- Closes the mouth of a cable elbow for good, and holds back a metal ring crimped on the cable when someone tugs with 100 N.
- Elbow: PA6-GF30, socket 7.7 across, mouth 9.6 outside. Datum: its mouth face.
- Metal ring: 7.4 outside, 6.4 inside; its end lies 0.8 inside the mouth.
- Cable: 6 mm, leaves through the cap and may be bent to any side. The cap is threaded on before the ring is crimped.
- Heat: up to about 110 °C. Water splashes; a rubber sleeve deeper in the socket than the metal ring, tight on the cable and in the elbow, keeps them out.
- Quantity: 20,000 a year.

There is no room for a thread or screws round a 9.6 mm mouth, so the cap is welded ultrasonically. That asks for the elbow's own material, PA6-GF30.

A plug 0.8 mm long enters the socket and meets the metal ring. After its 0.2 mm lead-in, 0.6 mm of its flank is welded: π × 7.7 × 0.6 = 14.5 mm². A tug of 100 N loads that with 7 MPa in shear, still to be tested hot. The ring presses on the plug's end with about 9 MPa.

Outside, a rim 9.2 mm across and 1 thick stops on the mouth and gives the welding horn a face. The bore is 6.3, so the cap slides along the cable but holds back the ring. Its outer edge is rounded by 0.6 mm, which keeps a bent cable off a sharp corner.

The cap is injection-moulded, parted at the shoulder.

The model, in build123d:

```python
"""Elbow cap. Shuts the elbow's socket and takes the cable's pull from the crimp ring; its mouth is flared. Drawn as welded, without the shear joint's 0.2 of overlap."""

import math
from build123d import *

ELBOW_SOCKET_D = 7.7
ELBOW_CAP_PILOT = 0.8
ELBOW_CAP_D, ELBOW_CAP_T, ELBOW_CAP_BORE = 9.2, 1, 6.3


def half_section(*points):
    """The section of a round feature, from (radius, z) corners; a third number rounds that corner."""
    with BuildSketch(Plane.XZ) as section:
        with BuildLine():
            Polyline(*[p[:2] for p in points], close=True)
        make_face()
        for r, z, radius in (p for p in points if len(p) > 2):
            fillet(corners_at(section, [(r, z)]), radius)
    return section.sketch


def corners_at(sketch, points):
    return [v for v in sketch.vertices() if any(math.dist((v.X, v.Y), p) < 0.01 for p in points)]


bore, pilot, r = ELBOW_CAP_BORE / 2, ELBOW_SOCKET_D / 2, ELBOW_CAP_D / 2
with BuildPart() as cap:
    revolve(half_section((bore + 0.02, -ELBOW_CAP_PILOT), (pilot - 0.1, -ELBOW_CAP_PILOT), (pilot, 0.2 - ELBOW_CAP_PILOT), (pilot, 0), (r, 0),
                         (r - 0.05, ELBOW_CAP_T, 0.5), (bore + 0.05, ELBOW_CAP_T, 0.6), (bore, 0)), Axis.Z)

result = cap.part
```
